A robotic mower of 9.2 kg climbs 35 % slopes on two driven wheels and must not dig up the lawn. Design what goes round the rim. The rim is glass-filled polypropylene, 34 mm wide, with a radius of 88 mm at its outer edge and 87.4 mm at the inner one. The axle stands 100 mm above the ground. Each wheel carries about 30 N and pushes with up to 45 N at peak torque. Wet grass, soil, sun and frost are normal, and there is nothing to inflate or service. With two wheels to a mower, 80,000 are needed a year.

Grip on wet grass comes from edges that press into the turf, so the tread has lugs. They rise 7 mm from a base radius of 93 mm to the 100 mm that the axle's height asks.

There are 28 lugs on each half of the width, and the two rows are offset by half a pitch. At the rim of the wheel a lug follows every 2π x 100 / 56 = 11 mm, so the wheel rolls evenly and always has an edge in the grass. Each lug narrows from about 7 to 5 mm, which sheds soil, and tapers slightly toward the tyre's side to leave the mould.

I take a thermoplastic elastomer and mould it over the finished wheel. A grade for polypropylene bonds to the rim, so the peak push needs no glue, and nothing has to be stretched on. The base is about 5 mm thick, which fills well and cushions the wheel. Grip on a wet slope is to be tested.

The part in CadQuery (millimetres):

```python
"""Tyre."""

import math
import cadquery as cq

DRAFT = 1
WHEEL_R = 100
TYRE_W = 34
RIM_R = 88
TREAD_R = 93
LUGS = 28


def slope(degrees):
    return math.tan(math.radians(degrees))


def around(solid, count, start=0):
    return (
        cq.Workplane("XY")
        .polarArray(0, start, 360, count)
        .eachpoint(lambda loc: solid.val().moved(loc))
    )


def rim_r(z):
    return RIM_R - (TYRE_W / 2 - z) * slope(1)


edge = TYRE_W / 2
lug = (
    cq.Workplane("XY")
    .polyline([(-3.6, TREAD_R - 2), (3.6, TREAD_R - 2), (2.6, WHEEL_R), (-2.6, WHEEL_R)])
    .close()
    .extrude(edge, taper=DRAFT)
)
tyre = (
    cq.Workplane("XZ")
    .polyline([(rim_r(-edge), -edge), (TREAD_R - 0.8, -edge), (TREAD_R, 0), (TREAD_R - 0.5, edge), (RIM_R, edge)])
    .close()
    .revolve(360, (0, 0, 0), (0, 1, 0))
    .union(around(lug, LUGS))
    .union(around(lug.mirror("XY"), LUGS, 180 / LUGS))
)

result = tyre
```
